On top of a pump's cylinder, a pressure transducer's solder joints need a shield and its cable a firm hold. Heights count from the cylinder cap's flat top, 56 mm across, which has M4 threads, 8 mm deep, 20.5 mm to either side of the axis. A hexagon nut, 27 mm over its corners, rises 9 mm on the axis, and the pins above it end at 21 mm. The 4.4 mm cable leaves to the rear at 19 mm, through a grommet that snaps into a 6.5 mm hole in a wall up to 9.5 mm thick. A round lid, 69 mm inside, slips over the top and takes three radial M3 screws at 34 mm, one at the front and the others 120 degrees on. Only tugs on the cable load it; we build 400 a year.

Apart from its screw and cable holes this is a round part, so I turn it from 6061-T6 bar and paint it. The foot is 56 mm across, flush with the cap. From 13 mm up the body widens to 68.3 mm, which leaves the lid 0.35 mm all round.

The inside is bored to 50 mm. The M4 heads reach 24 mm from the axis and just fit, and a key can get at them from above. That bore leaves a wall of 9.15 mm, which suits the grommet and gives the M3 screws plenty of thread.

The floor is 4 mm thick, so M4 × 10 screws enter the cap by 6 mm. Its 30 mm hole passes over the nut, and the housing can go on after the transducer has been tightened. The body ends at 40 mm, above the pins and 6 mm above the lid's screws.

CAD program (build123d, mm):

```python
"""Transducer housing."""

from build123d import *

CLEAR = {3: 3.4, 4: 4.5, 5: 5.5, 6: 6.6, 8: 9}
BOTH = (1, -1)
FRAME_TOP = 619
MOUNT_H = 50
MOUNT_Z = FRAME_TOP - MOUNT_H
LEDGE = 11
NOSE_D = 34
PILOT_PLAY = 0.05
STOP_RING = (NOSE_D - PILOT_PLAY, 22.1, 3)
CYL_Z = MOUNT_Z + LEDGE + STOP_RING[2]
CYL_L = 363
CAP_D = 56
CAP_H = 47
CAP_SEAT = 18
CAP_Z = CYL_Z + CYL_L - CAP_SEAT
CAP_TOP = CAP_Z + CAP_H
HOUSING_D, HOUSING_H, HOUSING_NECK, HOUSING_R = 68.3, 40, 13, 2.5
HOUSING_BORE = 50
HOUSING_FLOOR = 4
HOUSING_HOLE = 30
HOUSING_BOLT = 20.5
CABLE_Z = 994
BUSH_D = 6.5
HAT_SCREW_Z = 1009
HAT_ANGLES = (270, 30, 150)


def outline(points, plane=Plane.XZ):
    """A closed sketch; a third number rounds that corner."""
    with BuildSketch() as sketch:
        Polygon(*[p[:2] for p in points], align=None)
        for x, y, radius in [p for p in points if len(p) == 3]:
            fillet(sketch.vertices().sort_by_distance((x, y, 0))[0], radius)
    return plane * sketch.sketch


def solid_section(profile, bore=0):
    """The half section inside a turned outline of (radius, z)."""
    return outline([(bore / 2, profile[0][1]), *profile, (bore / 2, profile[-1][1])])


def facing(at, way):
    return Location(Plane(origin=at, z_dir=way))


def holes(places, d, depth=None):
    with Locations(*places):
        Hole(d / 2, depth)


HOUSING = [(CAP_D / 2, 0), (CAP_D / 2, HOUSING_NECK), (HOUSING_D / 2, HOUSING_NECK, HOUSING_R), (HOUSING_D / 2, HOUSING_H)]


def round_the_hat(radius, z):
    return [Rot(0, 0, a) * facing((radius, 0, z), (1, 0, 0)) for a in HAT_ANGLES]


with BuildPart() as housing:
    revolve(solid_section(HOUSING, HOUSING_HOLE))
    holes([(0, 0, HOUSING_H)], HOUSING_BORE, HOUSING_H - HOUSING_FLOOR)
    holes([(s * HOUSING_BOLT, 0) for s in BOTH], CLEAR[4])
    holes(round_the_hat(HOUSING_D / 2, HAT_SCREW_Z - CAP_TOP), 3, HOUSING_D / 4)
    holes([facing((0, HOUSING_D / 2, CABLE_Z - CAP_TOP), (0, 1, 0))], BUSH_D, HOUSING_D / 4)

result = housing.part
```
